- Core of a robot vacuum's drive wheel. It carries a soft tyre 66 mm in diameter and 16 mm wide, which must neither slip round nor creep off.
- Datum: the wheel's middle plane, plus toward the gearbox.
- Spindle: a 5.4 mm square, 6 mm long, that ends at -4 mm and has a pilot hole for a 2.9 mm tapping screw.
- Gearbox: flat face at +9 mm. From it a round boss of 16 mm holds the spindle's bush and ends at +1.9 mm.
- Torque: up to 0.49 N m. Wheel load: about 12 N, more when the robot is set down hard.
- Hair and grit lie on the floor, and the bush has no seal of its own.
- The wheel must come off with one screw.

Hair is the enemy of the bush, so the hub carries a sleeve that reaches over the gearbox's boss. It overlaps the boss by 5.8 mm with a gap of just over 1 mm, and ends 1.3 mm from the gearbox. This labyrinth slows dirt but doesn't stop all of it.

The hub is moulded in ABS and the tyre is moulded over it. The rim is 56 mm across, which leaves 5 mm for the tyre, and a ridge 1 mm high round its middle keeps the tyre from creeping sideways. Only the bond between the two plastics keeps it from slipping round.

A 2 mm web joins rim and core, stiffened by six ribs on the side away from the gearbox. The square socket is 5.55 mm wide and 5.7 mm deep. At 0.49 N m its flats see about 15 MPa, well under what ABS bears. The screw clamps a 1.5 mm floor against the spindle's end.

The part in build123d (millimetres):

```python
"""Wheel hub."""

import math
from functools import cache
from build123d import *

SIDES = LEFT, RIGHT = -1, 1
WALL = 2
RIB = 1.6
DRAFT = 0.6
CORNER_R, ROOT_R = WALL / 2, WALL / 4  # inside corners between walls, and the roots of ribs
BIG_CLEAR = 3.3
LAYERS = (2.5, 6, 9.5)  # height of each gear in the gearbox above its flat face
COLLAR_L = 7.4
JOURNAL_L = 9.1
SQUARE = 5.4
SQUARE_L = 6
BUSH_BOSS = 16
TYRE_W = 16
HUB_D = 56
TRACK = 230
ARM_Y = 124


def rect(x0, x1, y0, y1, corner=0):
    with BuildSketch() as outline:
        with Locations(((x0 + x1) / 2, (y0 + y1) / 2)):
            Rectangle(abs(x1 - x0), abs(y1 - y0))
        if corner:
            fillet(outline.vertices(), corner)
    return outline.sketch


def disc(at, d):
    with BuildSketch() as outline:
        with Locations(at):
            Circle(d / 2)
    return outline.sketch


def polygon(points, corner=0):
    anticlockwise = sum(a[0] * b[1] - a[1] * b[0] for a, b in zip(points, points[1:] + points[:1])) > 0
    with BuildSketch() as outline:
        with BuildLine():
            Polyline(*(points if anticlockwise else points[::-1]), close=True)
        make_face()
        if corner:
            fillet(outline.vertices(), corner)
    return outline.sketch


def drafted(outline, z0, z1, draft=DRAFT, plane=Plane.XY):
    """A solid that has the outline at z0 and narrows toward z1."""
    face = outline.face()
    face = face if face.normal_at().Z > 0 else Face(face.wrapped.Complemented())
    solid = Solid.extrude_taper(face, (0, 0, abs(z1 - z0)), draft) if draft else Solid.extrude(face, (0, 0, abs(z1 - z0)))
    return (solid if z1 > z0 else solid.mirror(Plane.XY)).moved(plane.location * Pos(0, 0, z0))


def listed(outlines):
    return outlines if isinstance(outlines, list) else [outlines]


def pad(outlines, z0, z1, draft=DRAFT, plane=Plane.XY):
    """Ribs, walls and plates that grow from z0 to z1."""
    add([drafted(outline, z0, z1, draft, plane) for outline in listed(outlines)])


def pocket(outlines, z0, z1, draft=DRAFT, plane=Plane.XY):
    """Pockets and windows with their mouth at z0."""
    add([drafted(outline, z0, z1, draft, plane) for outline in listed(outlines)], mode=Mode.SUBTRACT)


def holes(points, d, z0, z1, draft=0, plane=Plane.XY):
    pocket([disc(at, d) for at in points], z0, z1, draft, plane)


def level(edges, z):
    """The edges that lie at height z."""
    return [edge for edge in edges if all(abs((edge @ t).Z - z) < 0.001 for t in (0, 0.4, 1))]


def rib(outline, z0, z1, radius=RIB / 2):
    """A rib with a rounded root, on a foot that lies sunk in the face at z0."""
    with BuildPart() as wall:
        pad(offset(outline, radius + 0.05, mode=Mode.PRIVATE), z0, z0 + math.copysign(0.2, z0 - z1), 0)
        pad(outline, z0, z1)
        round_roots(wall, z0, radius)
    return wall.part


def round_roots(piece, z, radius=CORNER_R):
    """Rounds the corners in which the last feature meets the face at height z."""
    fillet(level(piece.edges(Select.LAST), z), radius)


def turned(profile, at=(0, 0)):
    """A solid of revolution about an upright axis; the profile's points are (radius, z)."""
    with BuildPart() as body:
        with BuildSketch(Plane.XZ):
            add(polygon(profile) if isinstance(profile, list) else profile)
        revolve(axis=Axis.Z)
    return body.part.moved(Pos(*at))


def turn(outline, angle, side=RIGHT):
    return outline.rotate(Axis.Z, side * angle)


def square(size, corner=0.6):
    return rect(-size / 2, size / 2, -size / 2, size / 2, corner)


SPINDLE_END = COLLAR_L + JOURNAL_L + SQUARE_L


def hub_rim():
    """The rim's section, outside: a ridge in the middle keys the tyre."""
    r, half = HUB_D / 2, TYRE_W / 2
    return [(r - 0.2, -half), (r, -1.2), (r + 1, -1), (r + 1.05, 0), (r + 1, 1), (r, 1.2), (r - 0.2, half)]


@cache
def make_wheel_hub():
    """z = 0 is the wheel's middle plane, and +z the gearbox's side."""
    r, half = HUB_D / 2, TYRE_W / 2
    end = LAYERS[2] - SPINDLE_END + ARM_Y - TRACK / 2  # where the spindle ends
    with BuildPart() as hub:
        add(turned([(0, end - 1.5), (5.6, end - 1.5), (5.8, -1), (r - 2.2, -1), (r - 2, -half), *hub_rim(), (r - 2, half), (r - 2.2, 1), (10.9, 1), (10.7, half - 0.3), (9.2, half - 0.3),
                    (9, 1), (5.6, 1), (5.6, end + SQUARE_L - 0.3), (0, end + SQUARE_L - 0.3)]))
        fillet([edge for edge in level(hub.edges(), 1) + level(hub.edges(), -1) if BUSH_BOSS / 2 < edge.radius < r], CORNER_R)
        add([rib(turn(rect(5, r - 1.5, -0.7, 0.7), k * 60), -1, end - 1, ROOT_R) for k in range(6)])
        pocket(square(SQUARE + 0.15), end + SQUARE_L - 0.3, end)
        holes([(0, 0)], BIG_CLEAR, end, end - 1.5)
    return hub.part


result = make_wheel_hub()
```
